A cleaning robot hangs on a sloping solar row by two sprung wheels at its upper end, and this carrier holds them to the robot's end plate. With x from the middle, y from the modules' edge (negative outward) and z above their frames, two arms pivot on M6 screws at (±178, −69.8) and carry 40 mm wheel housings 65 mm further out, which pass down through the carrier, swing 25 degrees away from the modules and need a stop at both ends; each arm's spring pulls on an M5 post at (±133, −186), and the arms' sleeves stand at z 9. The end plate's outer face is at y −30, with M5 holes at x ±286, z 63 and 88, and at x ±122, z 23; the frame pushes each wheel outward at z −23, with 100 N at rest and 180 N at full swing, a cover leaves room to y −204 and x ±314, and 1,000 are needed a year for dusty, sunny sites. On the plate's outer face a hook stands between x ±50, with a lock below z 3, and a rocker swings above z 32, out to x ±273; 4 mm leads run along the carrier's walls and under its floor.

The wheels push parallel to the floor, the direction in which a sheet is strong, and the robot's weight must reach the end plate above. A folded tray does both: 5052-H32, 3 mm, laser-cut, bent and powder-coated.

The floor lies at z 6 to 9. Two curved slots, 45 mm wide on a 65 mm radius, let the 40 mm housings through, and their ends are the arms' stops, so no extra pieces are needed. Pivots and spring posts are plain holes.

The wheels push 30 mm below the floor, so they also tilt it, each with up to 180 N × 30 mm = 5.4 N m. Side walls stiffen the floor against this. They reach z 110 at the end plate and fall to z 32 at the front. Their tabs take two screws each, 25 mm apart, and a short rear flange on each side takes a third near the floor.

The front edge follows the load: it reaches y −198 only round the spring posts and is cut back between them. Small holes in floor and walls hold cable ties.

The model, in FreeCAD:

```python
"""Edge bracket. The upper end's short tray, on whose edge wheels the robot hangs."""

import math
import FreeCAD as App
import Part
from FreeCAD import Vector

WHEEL_D = 140
EDGE_X, EDGE_Y = 243, 0.2 - WHEEL_D / 2  # the tyres give 0.2 against the frame
PLATE_IN, PLATE_T = -24, 6
HOUSING_D = 40
BELT_SET = 2  # belt adjustment of the robot's running wheels; the arms' slots share the play that it needs
ARM_L = 65
ARM_TAIL = 45
ARM_SWING = 25
HANGER_SPRING_Y = -186
SHEET_T = 3
TRAY_Z = 6
TRAY_HALF = 303
UPPER_FRONT = -198
TRAY_SIDE_TOP = 110
TRAY_BACK_TOP = 31
TAB_LOW = 38
TAB_IN = 276
TRAY_BACK_X = (72, 136)
TAB_BOLTS = [(286, 63), (286, 88)]
BACK_BOLT_X = 122
BACK_BOLT_Z = 23
LOCK = (28, 24, 45)
MOUNT_HOLE = 6.5
WALL_TIES = [(-72, 70), (-55, 28)]
FLOOR_TIE_X = 60
PLATE_OUT = PLATE_IN - PLATE_T
PIVOT_X = EDGE_X - ARM_L
BOLT_Y = PLATE_OUT - SHEET_T - LOCK[1] / 2
CLEAR = {3: 3.4, 4: 4.5, 5: 5.5, 6: 6.6, 8: 8.4}
X, Y, Z = Vector(1, 0, 0), Vector(0, 1, 0), Vector(0, 0, 1)


def holes(places, d, reach=6):
    """Holes through a wall, each place being a point and a direction."""
    return [Part.makeCylinder(d / 2, 2 * reach, point - along * reach, along) for point, along in places]


def flat(corners, thickness, radius=0, rounded=()):
    """A flat of sheet, extruded by the vector thickness; the corners listed in rounded get the radius."""
    edges, ends = [], []
    for k, corner in enumerate(corners):
        if k not in rounded:
            ends.append((corner, corner, None))
            continue
        before = (corners[k - 1] - corner).normalize()
        after = (corners[(k + 1) % len(corners)] - corner).normalize()
        half_angle = before.getAngle(after) / 2
        reach = radius / math.tan(half_angle)
        middle = corner + (before + after).normalize() * (radius / math.sin(half_angle) - radius)
        ends.append((corner + before * reach, corner + after * reach, middle))
    for k, (first, last, middle) in enumerate(ends):
        if middle is not None:
            edges.append(Part.Arc(first, middle, last).toShape())
        edges.append(Part.LineSegment(last, ends[(k + 1) % len(ends)][0]).toShape())
    return Part.Face(Part.Wire(edges)).extrude(thickness)


def bend(start, end, first, second, t):
    """A square bend of inside radius t about the line start to end, from the radial direction first to second."""
    middle = (first + second).normalize()
    inner, outer = t, 2 * t
    quarter = Part.Wire([
        Part.LineSegment(start + first * inner, start + first * outer).toShape(),
        Part.Arc(start + first * outer, start + middle * outer, start + second * outer).toShape(),
        Part.LineSegment(start + second * outer, start + second * inner).toShape(),
        Part.Arc(start + second * inner, start + middle * inner, start + first * inner).toShape(),
    ])
    return Part.Face(quarter).extrude(end - start)


def rectangle(x0, x1, z0, z1):
    """Corners of an upright rectangle on the end plate's outer face."""
    return [Vector(x, PLATE_OUT, z) for x, z in ((x0, z0), (x1, z0), (x1, z1), (x0, z1))]


SLOT_PLAY = BELT_SET + 0.5


def swing_slot(centre, radius, start, end):
    """The slot in which an axle housing swings about centre; it meets the slot's ends at the two angles."""
    spare = math.copysign(math.degrees(SLOT_PLAY / radius), end - start)
    a0, a1 = math.radians(start + spare), math.radians(end - spare)
    middle = (a0 + a1) / 2
    w = HOUSING_D / 2 + SLOT_PLAY
    tip = math.copysign(w, end - start)

    def at(r, angle, along=0):
        return Vector(centre[0] + r * math.cos(angle) - along * math.sin(angle),
                      centre[1] + r * math.sin(angle) + along * math.cos(angle), TRAY_Z)

    outline = Part.Wire([
        Part.Arc(at(radius + w, a0), at(radius + w, middle), at(radius + w, a1)).toShape(),
        Part.Arc(at(radius + w, a1), at(radius, a1, tip), at(radius - w, a1)).toShape(),
        Part.Arc(at(radius - w, a1), at(radius - w, middle), at(radius - w, a0)).toShape(),
        Part.Arc(at(radius - w, a0), at(radius, a0, -tip), at(radius + w, a0)).toShape(),
    ])
    return Part.Face(outline).extrude(Z * SHEET_T)


TRAY_BACK = PLATE_OUT - 2 * SHEET_T
TRAY_SIDE = TRAY_HALF - 2 * SHEET_T
WALL_X = TRAY_HALF - SHEET_T


def floor_ties(left):
    """Places of the ties in a floor's right wall, in its left wall and under it."""
    walls = [(Vector(side * WALL_X, y, z), X * -side) for side, ties in ((1, WALL_TIES), (-1, left)) for y, z in ties]
    return walls + [(Vector(FLOOR_TIE_X, BOLT_Y, TRAY_Z), Z * -1)]


BRACKET_TIES = floor_ties(WALL_TIES)


def tray_walls(front, side_outline):
    """Side walls with their tabs, and a rear flange each side of the hook, which bolt to the end plate; also their bolt holes."""
    t, z = SHEET_T, TRAY_Z + 2 * SHEET_T
    sheets, bolts = [], []
    for side in (1, -1):
        x = side * TRAY_SIDE
        sheets.append(bend(Vector(x, front, z), Vector(x, TRAY_BACK - 2, z), Z * -1, X * side, t))
        outline = [(TRAY_BACK - 2, z), (TRAY_BACK - 2, TAB_LOW), (TRAY_BACK, TAB_LOW), (TRAY_BACK, TRAY_SIDE_TOP), *side_outline, (front, z)]
        wall = [Vector(side * WALL_X, v, w) for v, w in outline]
        sheets.append(flat(wall, X * (side * t), 8, range(4, 4 + len(side_outline))))
        sheets.append(bend(Vector(x, TRAY_BACK, TAB_LOW), Vector(x, TRAY_BACK, TRAY_SIDE_TOP), X * side, Y, t))
        sheets.append(flat(rectangle(side * TAB_IN, x, TAB_LOW, TRAY_SIDE_TOP), Y * -t, 4, (0, 3)))
        bolts += holes([(Vector(side * bx, PLATE_OUT, bz), Y) for bx, bz in TAB_BOLTS], CLEAR[5], 4)
        x0, x1 = sorted(side * bx for bx in TRAY_BACK_X)
        sheets.append(bend(Vector(x0, TRAY_BACK, z), Vector(x1, TRAY_BACK, z), Z * -1, Y, t))
        sheets.append(flat(rectangle(x0, x1, z, TRAY_BACK_TOP), Y * -t, 4, (2, 3)))
        bolts += holes([(Vector(side * BACK_BOLT_X, PLATE_OUT, BACK_BOLT_Z), Y)], CLEAR[5], 4)
    return sheets, bolts


def arm_seats(over, post_y):
    """What a floor needs for its two edge arms: the slots that stop them, and holes for their pivots and spring posts."""
    seats = [
        swing_slot((PIVOT_X, EDGE_Y), ARM_L, over, -ARM_SWING),
        swing_slot((-PIVOT_X, EDGE_Y), ARM_L, 180 - over, 180 + ARM_SWING),
    ]
    for d, x, y in ((CLEAR[6], PIVOT_X, EDGE_Y), (CLEAR[5], PIVOT_X - ARM_TAIL, post_y)):
        for side in (1, -1):
            seats.append(Part.makeCylinder(d / 2, SHEET_T, Vector(side * x, y, TRAY_Z)))
    return seats


side_end, post = -130, PIVOT_X - ARM_TAIL
half = [(post - 55, EDGE_Y), (post - 25, UPPER_FRONT), (post + 35, UPPER_FRONT), (TRAY_SIDE - 20, side_end - 16), (TRAY_SIDE, side_end), (TRAY_SIDE, TRAY_BACK)]
corners = [Vector(x, y, TRAY_Z) for x, y in half + [(-x, y) for x, y in half[::-1]]]
floor = flat(corners, Z * SHEET_T, 15, (0, 1, 2, 3, 8, 9, 10, 11))
sheets, bolts = tray_walls(side_end, [(TRAY_BACK - 16, TRAY_SIDE_TOP), (side_end, 32)])
bracket = floor.multiFuse(sheets).removeSplitter()
for tool in bolts + arm_seats(0, HANGER_SPRING_Y) + holes(BRACKET_TIES, MOUNT_HOLE, 4):
    bracket = bracket.cut(tool)

result = bracket.removeSplitter()
Part.show(result)
```
